An arm of a spraying drone folds back by hand, and this fitting holds it to the front left corner of the frame; x runs out along the arm from the hinge pin, y toward the side it folds to. Two frame plates 40 mm apart grip the fitting with M5 screws at x = −19 and −42, 20 mm to either side, and the hinge leans 10.5° from their normal. An M3 canopy screw ends at the upper plate's underside, at x = −36.5 over the arm's axis. The arm brings a lug 26 mm high over its bushes on a 6 mm pin at y = 28, and a neck on the axis, 33 mm across and half round on the side away from the pin; a screwed sleeve slides over the joint with an inner cone of 4° a side, 50 mm across at x = 14, and a cheek on the neck's other side makes up half of that cone. Together they must carry 285 N of lift 530 mm out without play, let a cable plug through that needs 23 mm, and live in spray; 1,500 are made a year.

The lift makes 285 N × 0.53 m = 151 N m at the hinge. Taken by the pin over a 26 mm lug, that is a pair of 5.8 kN forces, which would soon wear play into it. So the pin only guides, and a U-shaped tongue 32 mm long holds the arm's neck above and below in a 33.1 mm pocket. Its outside is half of the sleeve's cone, and its last 4 mm slope at 15° to lead the sleeve on.

The tongue is 8.4 mm thick at the cone's wide end and runs into the ears with 12 mm blends. I estimate 125 MPa there against a yield of 240, to be tested.

The ears stand 26.2 mm apart and are 6.9 mm thick. Behind them a 50 × 40 mm tang, turned 10.5° from the hinge, fills the space between the plates. A 27 mm bore passes the plug, with 2 mm rounded edges where the leads bend. I mill it from 6061-T6, turn the cone and have it anodised against the spray.

CAD program (build123d, mm):

```python
"""Arm root front left. z runs along the hinge pin, and points down on the drone."""

import math
from collections import namedtuple
from build123d import *

SPAN_X, SPAN_Y, ARM_ANGLE = 1190, 990, 35
PLATE = 3
RAIL_H = 40
FRONT_Z = 365
REAR_Z = FRONT_Z + RAIL_H + PLATE
FLOOR_TOP = FRONT_Z - RAIL_H / 2
DECK_TOP = FLOOR_TOP + RAIL_H + PLATE
DRAFT = 1
ARM_L = 530
FRONT_ROLL, REAR_ROLL = 10.5, 7  # the front arms drop as they fold and the rear arms rise, so that they cross
PIN_D = 6
PIN_Y = 28
EAR_R = 9
EAR_ROUND = 8
EAR_GAP = 26.2
EAR_H = 40
LUG_R = 8
EAR_SLOT = PIN_Y - LUG_R - 2.5
HEAD_D, HEAD_L, TANG_W, TANG_END, ROOT_BORE = 50, 10, 50, 50, 27
ROOT_LIP = 2
TANG_SCREWS = [(x, y) for x in (-19, -42) for y in (-20, 20)]
BLOCK_BOLTS = TANG_SCREWS[:3]
CONE_FROM, CONE_ANGLE, TONGUE_END, TONGUE_LEAD = 14, 4, 32, (4, 15)  # the lead-in's length and angle
TONGUE_EDGE, TONGUE_BLEND, POCKET_ROUND = (9, -2), 12, 4  # the y of its edges at the ears and at its tip, and the radius that blends them into the ears
NECK_D = 33
NECK_PLAY = 0.1
CANOPY_WELLS = [(58, -370, FLOOR_TOP), (122, -270, FLOOR_TOP), (131, -170, DECK_TOP), (100, -172, DECK_TOP)]
X = Vector(1, 0, 0)
Z = Vector(0, 0, 1)
PITCH = {3: 0.5, 4: 0.7, 5: 0.8, 6: 1}
Arm = namedtuple("Arm", "name side end heading roll hand")
ARMS = [Arm("front left", -1, "front", 180 + ARM_ANGLE, 180 + FRONT_ROLL, 1), Arm("front right", 1, "front", -ARM_ANGLE, -FRONT_ROLL, -1),
        Arm("rear left", -1, "rear", 180 - ARM_ANGLE, REAR_ROLL, -1), Arm("rear right", 1, "rear", ARM_ANGLE, 180 - REAR_ROLL, 1)]
WAY = {"front": -1, "rear": 1}


def pod_place(arm):
    return Pos(arm.side * SPAN_X / 2, WAY[arm.end] * SPAN_Y / 2, FRONT_Z if arm.end == "front" else REAR_Z) * Rot(0, 0, arm.heading)


def root_place(arm):
    return pod_place(arm) * Pos(-ARM_L, 0, 0)


def hinge_place(arm):
    return root_place(arm) * Rot(arm.roll, 0, 0)


def point(place, *xyz):
    return (place * Pos(*xyz)).position


def heading(place, way):
    return point(place, *way) - place.position


def facing(at, way, across=None):
    """A place whose z axis points along way."""
    return Plane(at, x_dir=across, z_dir=way).location


def tang_screws(end, places=TANG_SCREWS):
    return [tuple(point(root_place(arm), x, arm.side * y, 0))[:2] for arm in ARMS if arm.end == end for x, y in places]


Drilling = namedtuple("Drilling", "at along d depth tap thread finish pitch", defaults=(0, 0, "", 0))


def tapped(at, along, size, depth, thread=None, fine=0):
    return Drilling(Vector(at), Vector(along), round(size - (fine or PITCH[size]), 1), depth, size, thread or depth, pitch=fine)


def plain(at, along, d, depth, finish=""):
    return Drilling(Vector(at), Vector(along), d, depth, finish=finish)


def drill(holes):
    """Drilled holes, each with the drill's point; threads at their major diameter."""
    for hole in holes:
        radius, wide = hole.d / 2, (hole.tap or hole.d) / 2
        steps = [(wide, hole.thread), (radius, hole.thread)] if 0 < hole.thread < hole.depth else []
        side = [(0, -0.01), (wide, -0.01), *steps, (radius if steps else wide, hole.depth), (0, hole.depth + 0.6 * radius)]
        add(Solid.revolve(Face(Wire.make_polygon([(r, 0, z) for r, z in side])), 360, Axis.Z).moved(facing(hole.at, hole.along)), mode=Mode.SUBTRACT)


def rod(d, start, end, mode=Mode.ADD, end_d=None):
    """A cylinder, or a cone that ends at end_d."""
    run = Vector(end) - Vector(start)
    plane = Plane(start, z_dir=run)
    add(Solid.make_cone(d / 2, end_d / 2, run.length, plane) if end_d else Solid.make_cylinder(d / 2, run.length, plane), mode=mode)


def bore(d, start, end, end_d=None):
    rod(d, start, end, Mode.SUBTRACT, end_d)


def block(xs, ys, zs, mode=Mode.ADD):
    add(Solid.make_box(*(abs(b - a) for a, b in (xs, ys, zs)), Plane((min(xs), min(ys), min(zs)))), mode=mode)


def outline(points, plane=Plane.XY, radius=0):
    """A sketch of straight sides, its corners rounded."""
    turn = sum(a[0] * b[1] - b[0] * a[1] for a, b in zip(points, [*points[1:], points[0]]))
    with BuildSketch(plane) as sketch:
        Polygon(*(points if turn > 0 else points[::-1]), align=None)
        if radius:
            fillet(sketch.vertices(), radius)
    return sketch.sketch


def lean(height, angle=DRAFT):
    return height * math.tan(math.radians(angle))


def turn(profile, axis=Axis.Z, mode=Mode.ADD):
    """A body of revolution from (radius, place along the axis)."""
    if axis == Axis.Z:
        revolve(outline(profile, Plane.XZ), axis, mode=mode)
    else:
        revolve(outline([(along, r) for r, along in profile]), axis, mode=mode)


def root_tilt(arm):
    """How far the root's tang is turned from its hinge."""
    return (90 - arm.roll) % 180 - 90


def root_holes(arm):
    (x, y, z), across = CANOPY_WELLS[2], hinge_place(arm).inverse()
    over = point(across, arm.side * x, y, z - PLATE)  # room for the tip of a canopy screw
    return [plain((0, PIN_Y, EAR_H / 2), -Z, PIN_D, EAR_H + 2, "ream"),
            *(tapped(point(across, *at, root_place(arm).position.Z + way * RAIL_H / 2), heading(across, -way * Z), 5, 15, 12)
              for way in (-1, 1) for at in tang_screws(arm.end, BLOCK_BOLTS if arm.end == "rear" and way < 0 else TANG_SCREWS) if at[0] * arm.side > 0),
            *[plain(over, heading(across, -Z), 4.2, 1.5)] * (arm.end == "front")]


def root_head():
    """The head's outline across the arm: round on the tongue's side, drawn out along its tangents to the ears on the other."""
    ear = Vector(PIN_Y - EAR_R, EAR_H / 2)
    y, z, _ = (ear.normalized() * HEAD_D / 2).rotate(Axis.Z, math.degrees(math.acos(HEAD_D / 2 / ear.length)))
    with BuildSketch(Plane.YZ) as sketch:
        with BuildLine():
            ThreePointArc((y, z), (-HEAD_D / 2, 0), (y, -z))
            Polyline((y, -z), (ear.X, -ear.Y), (PIN_Y + EAR_R, -ear.Y), (PIN_Y + EAR_R, ear.Y), ear, (y, z))
        make_face()
        fillet(sketch.vertices().group_by(Axis.X)[-2], TONGUE_BLEND)
    return sketch.sketch


def root_flank():
    """Head, tongue and ears seen along the pin: the tongue's edges rise from its tip and blend into the ears."""
    with BuildSketch() as sketch:
        Polygon((-HEAD_L, -HEAD_D), (TONGUE_END, -HEAD_D), (TONGUE_END, TONGUE_EDGE[1]), (EAR_R, TONGUE_EDGE[0]), (EAR_R, PIN_Y + EAR_R), (-HEAD_L, PIN_Y + EAR_R), align=None)
        blend, ear = sketch.vertices().group_by(Axis.X)[1].sort_by(Axis.Y)
        fillet(blend, TONGUE_BLEND)
        fillet(sketch.vertices().sort_by_distance(ear)[0], EAR_ROUND)
    return sketch.sketch


def neck_outline(across, reach, radius=0):
    """Across the arm: half round on the tongue's side, with two flats that run on to reach."""
    with BuildSketch() as sketch:
        with BuildLine():
            ThreePointArc((0, across / 2), (-across / 2, 0), (0, -across / 2))
            Polyline((0, -across / 2), (reach, -across / 2), (reach, across / 2), (0, across / 2))
        make_face()
        if radius:
            fillet(sketch.vertices().group_by(Axis.X)[-1], radius)
    return sketch.sketch


def ear_slot():
    """The room for the arm's lug, open to the side."""
    with BuildSketch() as sketch:
        with Locations((EAR_SLOT + 2 * EAR_R, 0)):
            RectangleRounded(4 * EAR_R, EAR_GAP, 4.5)
    return sketch.sketch


def cone_radius(x):
    """The lock's cone: on the tongue, on the arm's cheek opposite, and in the sleeve."""
    return HEAD_D / 2 - lean(x - CONE_FROM, CONE_ANGLE)


CONE_TO = TONGUE_END - TONGUE_LEAD[0]
TONGUE_CONE = [(cone_radius(CONE_TO) - lean(*TONGUE_LEAD), TONGUE_END), (cone_radius(CONE_TO), CONE_TO), (HEAD_D / 2, CONE_FROM)]


def tongue_pocket():
    return Plane.YZ * neck_outline(NECK_D + NECK_PLAY, PIN_Y - EAR_R, POCKET_ROUND)


arm = ARMS[0]

with BuildPart() as part:
    extrude(Pos(-HEAD_L, 0, 0) * root_head(), HEAD_L + TONGUE_END, dir=X)
    extrude(root_flank(), HEAD_D, both=True, mode=Mode.INTERSECT)
    turn([*TONGUE_CONE, (HEAD_D / 2 + 2, CONE_FROM), (HEAD_D / 2 + 2, TONGUE_END)], Axis.X, Mode.SUBTRACT)
    extrude(tongue_pocket(), TONGUE_END, dir=X, mode=Mode.SUBTRACT)
    with BuildSketch(Plane.YZ.offset(-TANG_END)):
        Rectangle(TANG_W, RAIL_H, rotation=root_tilt(arm))
    extrude(amount=TANG_END - HEAD_L)
    with BuildSketch(Plane.YZ.offset(-EAR_R)):
        add(ear_slot())
    extrude(amount=EAR_R, mode=Mode.SUBTRACT)
    block((0, 2 * EAR_R), (0, PIN_Y + EAR_R), (-EAR_GAP / 2, EAR_GAP / 2), Mode.SUBTRACT)
    bore(ROOT_BORE, (-TANG_END, 0, 0), (0, 0, 0))
    fillet([edge for edge in part.edges().filter_by(GeomType.CIRCLE) if abs(edge.radius - ROOT_BORE / 2) < 0.01], ROOT_LIP)
    drill(root_holes(arm))

result = part.part
```
